A servo motor drives the first gear stage of a robot's forearm, and this is the gear on the motor's shaft. Measure everything from the motor's flange face.

- Shaft: 19 mm, shoulder at 8 mm, end at 56 mm. It has a 6 mm key that stands 2.5 mm proud, and an M6 thread in its end for a screw and washer.
- Mating wheel: 96 teeth, module 1.5, 20° pressure angle, 18 mm wide, lying 36 to 54 mm from the flange. Centre distance 90 mm.
- Torque: 14 N m rated, 35 N m peak, in both directions, at up to 2,730 rpm.
- It goes in with the motor, through an 85 mm opening.
- Runs in oil.
- 1,500 a year; it must come off the shaft again when a motor is changed.

The centre distance leaves 2 × 90 / 1.5 − 96 = 24 teeth. On the 36 mm pitch circle the peak torque makes 1.94 kN. Over the wheel's 18 mm face that is about 210 MPa at the tooth root, reversing, so I choose 16MnCr5, hobbed and case-hardened. The flanks stay as hardened; the bore is ground, because it centres the gear.

The teeth are 22 mm wide, 4 mm more than the wheel's, so the mesh stays fully covered if the motor sits slightly off. Behind them a 31 mm hub runs back to the shaft's shoulder. The whole gear is 48.5 mm long and stands 0.5 mm past the shaft's end, so the end screw clamps the gear and not the shaft.

A keyway runs right through. Between its corners and the tooth roots 3.5 mm of metal remains, more than two modules. Each tooth is thinned by 0.08 mm for play.

The model, in FreeCAD:

```python
"""Pinion 4, the gear on the motor's shaft. z = 0 is its free end, 56.5 mm from the motor's flange, and z runs toward the flange."""

import FreeCAD as App
import Part
from FreeCAD import Vector
from math import acos, cos, degrees, radians, sin, tan

KEY = (6, 6, 3.5)  # DIN 6885: width, height, depth in the shaft


def polar(r, angle):
    return Vector(r * cos(radians(angle)), r * sin(radians(angle)), 0)


shaft, shaft_l = 19, 56
SHAFT_SHOULDER = 8
PROUD = 0.5
module, teeth, width, thinned = 1.5, 24, 22, 0.08
PRESSURE_ANGLE = 20
EDGE = 0.6
hub = 31
# Its hub reaches the shoulder of the motor's shaft, and it stands proud of the shaft's end, so that the end screw clamps it.
length = shaft_l - SHAFT_SHOULDER + PROUD
keyway_reach = shaft / 2 + KEY[1] - KEY[2] + 0.3


def tooth_gaps():
    """The sketch of a ring whose inside is the gear's involute outline."""
    pitch_r = module * teeth / 2
    base_r, root_r, tip_r = pitch_r * cos(radians(PRESSURE_ANGLE)), pitch_r - 1.25 * module, pitch_r + 1.1 * module

    def involute(r):
        angle = acos(min(base_r / r, 1))
        return degrees(tan(angle) - angle)

    def half(r):
        return 90 / teeth - degrees(thinned / 2 / pitch_r) + involute(pitch_r) - involute(r)

    flank = (base_r, (2 * base_r + tip_r) / 3, tip_r)
    edges = []
    for k in range(teeth):
        a, b = 360 * k / teeth, 360 * (k + 1) / teeth
        falling = [polar(r, a + half(r)) for r in flank[::-1]]
        rising = [polar(r, b - half(r)) for r in flank]
        root = [falling[-1], polar(root_r, a + half(base_r)), polar(root_r, b - half(base_r)), rising[0]]
        edges.append(Part.makeLine(polar(tip_r, a - half(tip_r)), falling[0]))
        edges.append(Part.Arc(*falling).toShape())
        edges += [Part.makeLine(p, q) for p, q in zip(root, root[1:])]
        edges.append(Part.Arc(*rising).toShape())
    disc = Part.Face(Part.Wire([Part.makeCircle(tip_r + 5)]))
    return disc.cut(Part.Face(Part.Wire(edges)))


blank = Part.makeCylinder(module * (teeth + 2) / 2, width)
blank = blank.fuse(Part.makeCylinder(hub / 2, length - width, Vector(0, 0, width))).removeSplitter()
blank = blank.cut(Part.makeCylinder(shaft / 2, length))

# every round edge but the inner corner between the hub and the teeth
rims = [
    e for e in blank.Edges
    if isinstance(e.Curve, Part.Circle)
    and not (abs(e.Curve.Radius - hub / 2) < 0.01 and abs(e.CenterOfMass.z - width) < 0.01)
]
blank = blank.makeChamfer(EDGE, rims)
blank.rotate(Vector(0, 0, 0), Vector(0, 0, 1), 180 / teeth)  # the seam lies in a tooth gap

keyway = Part.makeBox(keyway_reach, KEY[0], length, Vector(0, -KEY[0] / 2, 0))
gaps = tooth_gaps().extrude(Vector(0, 0, width))

result = blank.cut(keyway).cut(gaps)
Part.show(result)
```
